- Job: floor of a powder cabinet above a steaming wok. Powders and liquids pass down through it.
- Datum: the machine's front left corner on the ground; x right, y back. The underside is at z 1430.
- Its corners lie at x/y 1/598, 488/598, 564/620, 564/878 and 1/878. Cabinet walls meet its edge at the left, back and right; the slanted wall at the front right stands 2 mm off it, and the front is open for a door. Two bay walls support it at x 52 and 528.
- Powder falls from 14 mm spouts at x 138, 231, 324 and 417, y 628.
- Eight hose nozzles stand in a 30 x 90 mm block under the floor, centred at 290/691.5. Their heads, 9 mm across, rise through the floor at x 284 and 296, y 660 to 723.
- Eight 6 mm hoses rise at x 44, y 660 to 723; 3.5 mm cables at x 544, y 800 to 864.
- Threads: M4 at 29/622.5 and 71/622.5 for a catch, M5 at 476/604 for a door pivot.
- Load: about 10 kg of dosers and powder.
- Below the front edge, x 80 to 445 is free down to z 1400.
- A 3 mm upright bracket is welded to the underside at x 330 to 528, y 641 to 644. With the right bay wall, the floor holds by it the motor of a box tipper, 20 N m at its peak.
- Quantity: 300 a year.

This floor has many openings, and it spans 476 mm between the bay walls. I use 1.5 mm stainless 304; bending stiffness goes with the cube of thickness, so it is 6.6 times as stiff as 0.8 mm sheet. It is laser-cut, with one fold.

That fold is a lip 358 mm long at the front, hanging 23 mm below the underside. It stiffens the front edge and keeps within the free space.

The powder holes are 30 mm for 14 mm spouts, to let a stream that spreads fall through. Full circles end at y 643, where the tipper's bracket would stand 2 mm into the hole at x 417 and just touch the one at x 324, and powder could settle on it. So these two holes have a straight rear edge at y 640, which still leaves 5 mm behind the spout. The nozzle passage is 24 x 78 mm, which leaves the block a rim of 3 mm at the sides and 6 mm at the ends to be welded on. Hoses and cables get rounded slots 13 and 14 mm wide. Catch and pivot screw into self-clinching nuts, in holes of 5.4 and 6.4 mm. The pivot's hole is centred only 6 mm behind the line of the front edge, where an M5 nut needs about 7, or the edge bulges and the nut holds less. So the edge comes forward to y 596 there, from x 466 to 486, which gives the nut 8 mm.

The part in build123d (millimetres):

```python
"""Cabinet floor."""

import math
from build123d import *

THIN = 0.8
SHEET = 1
STIFF = 1.5
STOUT = 2
BEND_R = 1.5
SETBACK = BEND_R + SHEET  # from an outside corner to the start of its bend
CLINCH = {4: (5.4, 7.9, 2), 5: (6.4, 8.7, 2), 6: (8.7, 11, 4)}  # self-clinching nuts: hole, body, height
DEPTH = 880
BAY_LEFT, BAY_RIGHT = 52, 528
BACK_Y = DEPTH - 2 * SHEET
DRUM_X = (BAY_LEFT + BAY_RIGHT) / 2
CABINET_Y, CABINET_Z, CABINET_W, CABINET_CORNER = 595, 1430, 565, (488, 618)
CABINET_LAP = 10
VALANCE_X = (82, 440)
VALANCE_Z = 1407
CABINET_FLOOR_Z = CABINET_Z + STIFF
DOOR_T = 18
DOOR_PIVOT = (476, 604)
PIVOT_TAB = (20, 8)  # width, and reach in front of the pivot: an M5 nut needs about 7 to the edge
CATCH_X = 50
CATCH = (30, 15, 14)
DOSER_XS = [138 + 93 * k for k in range(4)]
OUTLET_Y = 628
DROP_HOLE = 30
DROP_REAR = 640  # the two right holes end here, ahead of the tipper's bracket at y 641
HOSE_YS = [660 + 9 * k for k in range(8)]
NOZZLE_SLOT = (24, 78)
CHASE = (537, 551, 792, 870)
HOSE_CHASE = (37, 50, 652, 731)
Z = Vector(0, 0, 1)
CUT = Mode.SUBTRACT


def side(x):
    """Sketch plane (y, z) that looks to the right."""
    return Plane.YZ.offset(x)


def level(z):
    return Plane.XY.offset(z)


def Span(u0, u1, v0, v1, radius=0, mode=Mode.ADD):
    """A rectangle given by its edges."""
    with Locations(((u0 + u1) / 2, (v0 + v1) / 2)):
        RectangleRounded(u1 - u0, v1 - v0, radius, mode=mode) if radius else Rectangle(u1 - u0, v1 - v0, mode=mode)


def Outline(corners, mode=Mode.ADD):
    """A polygon, where its corners say."""
    Polygon(*corners, align=None, mode=mode)


def Holes(diameter, middles, mode=CUT):
    """Round holes of one size."""
    with Locations(*middles):
        Circle(diameter / 2, mode=mode)


def bent_line(corners, thick, radius, offset=0):
    """Lines and arcs along a bent sheet, offset from the face that the corners (u, v[, inside radius]) follow."""
    points = [Vector(*corner[:2]) for corner in corners]
    ways = [(b - a).normalized() for a, b in zip(points, points[1:])]
    at, edges = points[0] + Z.cross(ways[0]) * offset, []
    for corner, point, before, after in zip(corners[1:], points[1:], ways, ways[1:]):
        turn = math.atan2(before.cross(after).Z, before.dot(after))
        reach = ((corner[2] if len(corner) > 2 else radius) + (thick if turn > 0 else 0)) * math.tan(abs(turn) / 2)
        start, end = point - before * reach + Z.cross(before) * offset, point + after * reach + Z.cross(after) * offset
        edges += [Edge.make_line(at, start), Edge.make_tangent_arc(start, before, end)]
        at = end
    return edges + [Edge.make_line(at, points[-1] + Z.cross(ways[-1]) * offset)]


def folded(corners, thick=SHEET, radius=BEND_R):
    """Section of a bent or spun sheet. The corners follow one face, and the metal lies to their left."""
    near, far = bent_line(corners, thick, radius), bent_line(corners, thick, radius, thick)
    section = Face(Wire([*near, Edge.make_line(near[-1] @ 1, far[-1] @ 1), *far[::-1], Edge.make_line(far[0] @ 0, near[0] @ 0)]))
    return section if section.normal_at().Z > 0 else -section


CABINET_PLAN = [(SHEET, CABINET_Y + BEND_R + STIFF), (CABINET_CORNER[0], CABINET_Y + BEND_R + STIFF), (CABINET_W - THIN, CABINET_CORNER[1] + SETBACK), (CABINET_W - THIN, BACK_Y), (SHEET, BACK_Y)]
CATCH_Y = CABINET_Y + DOOR_T + STOUT
CATCH_SCREWS = [(CATCH_X + way * (CATCH[0] / 2 + 6), CATCH_Y + CATCH[1] / 2) for way in (-1, 1)]
NOZZLE_Y = sum(HOSE_YS) / len(HOSE_YS)

with BuildPart() as floor:
    with BuildSketch(level(CABINET_Z)):
        Outline(CABINET_PLAN)
        Span(DOOR_PIVOT[0] - PIVOT_TAB[0] / 2, DOOR_PIVOT[0] + PIVOT_TAB[0] / 2, DOOR_PIVOT[1] - PIVOT_TAB[1], DOOR_PIVOT[1])
        Holes(DROP_HOLE, [(x, OUTLET_Y) for x in DOSER_XS])
        Span(DOSER_XS[2] - DROP_HOLE / 2, DOSER_XS[3] + DROP_HOLE / 2, DROP_REAR, OUTLET_Y + DROP_HOLE)  # fills the rear of two holes
        Holes(CLINCH[4][0], CATCH_SCREWS)
        Holes(CLINCH[5][0], [DOOR_PIVOT])
        Span(*CHASE, 5, CUT)
        Span(*HOSE_CHASE, 5, CUT)
        with Locations((DRUM_X, NOZZLE_Y)):
            RectangleRounded(*NOZZLE_SLOT, 3, mode=CUT)
    extrude(amount=STIFF)
    extrude(side(VALANCE_X[0]) * folded([(CABINET_Y + CABINET_LAP, CABINET_FLOOR_Z), (CABINET_Y, CABINET_FLOOR_Z), (CABINET_Y, VALANCE_Z)], STIFF), VALANCE_X[1] - VALANCE_X[0])

result = floor.part
```
